A small air piston needs an elastic stop in each face, so that metal never meets metal at the stroke's ends. Heights are from the floor of the piston's pocket.

- Pocket: 2 mm deep, 22 mm across the floor, narrowing at 15° a side to 21.2 mm at 1.5 mm height, then flaring open. The stop must hold itself in.
- In the middle stands a steel rod or rivet head, 12 mm across.
- A flat cover must be touched at 3 mm height, which leaves 1 mm before the metal faces meet.
- It absorbs 0.3 J while air and the load's weight push on with up to 959 N.
- When the piston sets off again, air fed in outside the stop must also reach its middle.
- -20 to 80 °C, oil mist, 5 million blows per stop.
- 40,000 a year.

Stopping 0.3 J against 959 N within 1 mm takes a stiff elastomer, so I choose polyurethane of 95 Shore A. I expect about 0.6 mm of squeeze, which means 0.3 + 0.58 = 0.88 J absorbed; this is to be tested, in the cold too.

The part is a ring 3 mm thick, 22 mm across its foot, with a 15° outer flank that matches the pocket. The foot is 0.8 mm wider than the pocket's neck, so it snaps in and stays. Rubber hardly changes volume, so it needs somewhere to go: the 16 mm hole leaves 2 mm all round the rod for it to bulge inward.

Four channels, 2 mm wide and 0.7 mm deep, cross the face that meets the cover and let air into the middle.

At 40,000 a year it is injection moulded. The hole has 2° of draft, and both flanks taper toward the cover, so the whole ring lies in one mould half under a flat lid.

The model, in CadQuery:

```python
"""Bumper. z = 0 lies on the pocket's floor; the channels face the cover."""

import math
import cadquery as cq

BUMPER_ID, BUMPER_OD, BUMPER_T = 16, 22, 3
BUMPER_DRAFT, DOVETAIL = 2, 15  # degrees, inside and outside
DOVETAIL_SLOPE = math.tan(math.radians(DOVETAIL))
CHANNELS, CHANNEL_W, CHANNEL_DEPTH = 4, 2, 0.7  # let air across the bumper while it lies on a cover

inner, outer = BUMPER_ID / 2, BUMPER_OD / 2
draft = BUMPER_T * math.tan(math.radians(BUMPER_DRAFT))
bumper = (
    cq.Workplane("XZ")
    .polyline([(inner, 0), (outer, 0), (outer - BUMPER_T * DOVETAIL_SLOPE, BUMPER_T), (inner + draft, BUMPER_T)])
    .close()
    .revolve(360, (0, 0, 0), (0, 1, 0))
)
channels = (
    cq.Workplane("XY")
    .workplane(offset=BUMPER_T)
    .polarArray(outer, 0, 360, CHANNELS)
    .rect(outer, CHANNEL_W)
    .extrude(-CHANNEL_DEPTH)
)

result = bumper.cut(channels)
```
